This part closes the back of a robot arm's base and carries its connectors. Seen from behind: x from the middle, y above the table, mm.

- Base: opening 94 wide, y 40 to 285; M4 threads at (±46, 32), (±46, 298).
- Cable elbow: Ø44 passage at (0, 250); M5 screws from outside at (±35, 246), (±35, 277).
- Relay board posts: M3, (±40, 102), (±40, 214).
- Bracket posts: M4, (±40, 46).
- 68-pole socket: shell 51 × 8, upright, (−38, 152); M3 screws 59 apart.
- 15-pole D-sub: level, (0, 108).
- Power socket: Ø34, (−25, 70); M3 on a 30 square.
- Air unions: M14, (11, 81), (32, 81); M12, (32, 60).
- Hole plug: Ø16, (11, 60).
- Inspection hole 14 × 12, (9, 207); its cover's M3 screws, (−6, 207), (18, 196).
- Earth screw: M4, (−29, 46), in metallic contact with this part.
- 1,000 a year, indoors.

Nearly everything here is a hole in one plane, three of them not round. Laser cutting makes most of them in one pass and needs no tool of its own. The sheet is 2 mm DC01.

The outline is 104 × 280 mm, which laps the opening by 5 mm at each side and leaves room for the corner screws. Cut-outs for the air unions and socket shells are 0.4 to 1 mm larger than what passes through, so the connectors' own screws and nuts can settle them.

Seven screws need threads in the plate itself: four M5 for the elbow, two M3 for the inspection cover and one M4 for earth. An M5 thread would have only 2 / 0.8 = 2.5 turns in the sheet, so clinch nuts are pressed into drilled holes for all seven. The other screws pass through clearance holes.

Zinc plating, 8 µm, protects the steel and still conducts, so earth passes from the nut under the lug into the sheet. Paint would have to be masked there.

The part in build123d (millimetres):

```python
"""Connector plate."""

import math
from typing import NamedTuple
from build123d import *

UP, DOWN = (0, 0, 1), (0, 0, -1)
PITCH = {3: 0.5, 4: 0.7, 5: 0.8, 6: 1, 8: 1.25}  # ISO metric coarse
CLEAR = {3: 3.4, 4: 4.5, 5: 5.5, 6: 6.6, 8: 9}  # ISO 273 medium
CLINCH = {3: (4.2, 6.3, 1.5), 4: (5.4, 7.9, 2), 5: (6.4, 8.7, 2)}  # self-clinching nuts: hole, head, height
POINT = 140  # drill point


class Holes(NamedTuple):
    """Like holes: their mouths, the way into the metal, and a counterbore (diameter, depth)."""
    kind: str
    at: list
    way: tuple
    d: float
    depth: float
    blind: bool = False
    sink: tuple = (0, 0)


def pairs(xs, y, z=0):
    return [(x, side * y, z) for x in xs for side in (-1, 1)]


def level(points, z):
    return [(p[0], p[1], z) for p in points]


def clinch_holes(nuts, thickness):
    return [Holes("drill", level(at, thickness), DOWN, CLINCH[d][0], thickness) for d, at in nuts.items()]


def slope(angle):
    return math.tan(math.radians(angle))


PLATE_T, PLATE_W, PLATE_Z = 2, 104, (25, 305)
PLATE_SCREWS = [(x, z) for x in (-46, 46) for z in (32, 298)]
DUCT_AT, DUCT_HOLE = (0, 250), 44
DUCT_SCREWS = [(x, y) for x in (-35, 35) for y in (246, 277)]
BOARD_Y = 158
BOARD_SCREWS = pairs((-40, 40), 56)
SIGNAL_AT = (-38, 152)
SIGNAL_SHELL = (51, 8)
SIGNAL_PITCH = 59
USER_AT, DSUB_SHELL, DSUB_PITCH = (0, 108), (25.3, 8.4), 33.3  # D-sub DA-15
POWER_AT, POWER_D, POWER_PITCH = (-25, 70), 34, 30
SPARE_AT, SPARE_D = (11, 60), 16
BASE_AIR = {"white": (32, 81), "black": (11, 81), "small": (32, 60)}
AIR_TUBE = {"white": 6, "black": 6, "small": 4}
AIR_THREAD = {6: 14, 4: 12}
MONITOR_AT = (6, 203)
MONITOR_SCREWS = [(-12, 4), (12, -7)]
MONITOR_WINDOW = (3, 4)
EARTH_AT, BRACKET_SCREWS = (-29, 46), [(-40, 46), (40, 46)]
PLATE_NUTS = {3: [(MONITOR_AT[0] + x, MONITOR_AT[1] + y) for x, y in MONITOR_SCREWS], 4: [EARTH_AT], 5: DUCT_SCREWS}  # by thread


def outline(points, plane=Plane.XY):
    return Face(Wire.make_polygon([plane.from_local_coords((*p, 0)) for p in points]))


def pilot_depth(holes):
    return holes.depth + (2 * PITCH[holes.d] if holes.kind == "tap" else 0.6 * (holes.kind == "ream")) * holes.blind


def pilot_d(holes):
    return {"drill": holes.d, "ream": round(holes.d - 0.2, 1), "tap": round(holes.d - PITCH.get(holes.d, 0) + 0.01, 1)}[holes.kind]


def seats(holes, lift=0):
    """Where the screws of these holes bear."""
    way = Vector(holes.way)
    return [Location(Plane(Vector(p) + way * (holes.sink[1] - lift), z_dir=-way)) for p in holes.at]


def drill(*groups):
    for holes in groups:
        r, core, (sink_d, sink_depth) = holes.d / 2, pilot_d(holes) / 2, holes.sink
        mouth = [(sink_d / 2, 0), (sink_d / 2, -sink_depth), (r, -sink_depth)] if sink_d else [(r, 0)]
        tip = [(core, -holes.depth), (core, -pilot_depth(holes))] if holes.blind and core < r else []
        end = pilot_depth(holes) + core / slope(POINT / 2) * holes.blind
        tool = Solid.revolve(outline([(0, 0), *mouth, (r, -holes.depth), *tip, (0, -end)], Plane.XZ), 360, Axis.Z)
        with Locations(*seats(holes, sink_depth)):
            add(tool, mode=Mode.SUBTRACT)


def plate(sketch, thickness, *holes):
    with BuildPart() as piece:
        extrude(sketch, thickness, dir=UP)
        drill(*holes)
    return piece.part


def pierce(d, points):
    with Locations(*[p[:2] for p in points]):
        Circle(d / 2, mode=Mode.SUBTRACT)


def dsub_cutout(at, angle, shell=DSUB_SHELL, pitch=DSUB_PITCH):
    with Locations(Location(at, angle)):
        RectangleRounded(shell[0] + 1, shell[1] + 1, 2, mode=Mode.SUBTRACT)
        pierce(3.2, [(-pitch / 2, 0), (pitch / 2, 0)])


def power_screws(x=0, y=0):
    return [(x + u, y + v, 0) for u, v, _ in pairs((-POWER_PITCH / 2, POWER_PITCH / 2), POWER_PITCH / 2)]


def connector_plate_flat():
    with BuildSketch() as flat:
        with Locations((0, sum(PLATE_Z) / 2)):
            RectangleRounded(PLATE_W, PLATE_Z[1] - PLATE_Z[0], 2)
        pierce(CLEAR[4], PLATE_SCREWS + BRACKET_SCREWS)
        pierce(DUCT_HOLE, [DUCT_AT])
        pierce(CLEAR[3], [(x, BOARD_Y + y) for x, y, _ in BOARD_SCREWS] + power_screws(*POWER_AT))
        pierce(POWER_D + 0.6, [POWER_AT])
        pierce(SPARE_D, [SPARE_AT])
        for name, at in BASE_AIR.items():
            pierce(AIR_THREAD[AIR_TUBE[name]] + 0.4, [at])
        dsub_cutout(USER_AT, 0)
        dsub_cutout(SIGNAL_AT, 90, SIGNAL_SHELL, SIGNAL_PITCH)
        with Locations(MONITOR_AT):
            with Locations(MONITOR_WINDOW):
                RectangleRounded(14, 12, 2, mode=Mode.SUBTRACT)
    return flat.face()


result = plate(connector_plate_flat(), PLATE_T, *clinch_holes(PLATE_NUTS, PLATE_T))
```
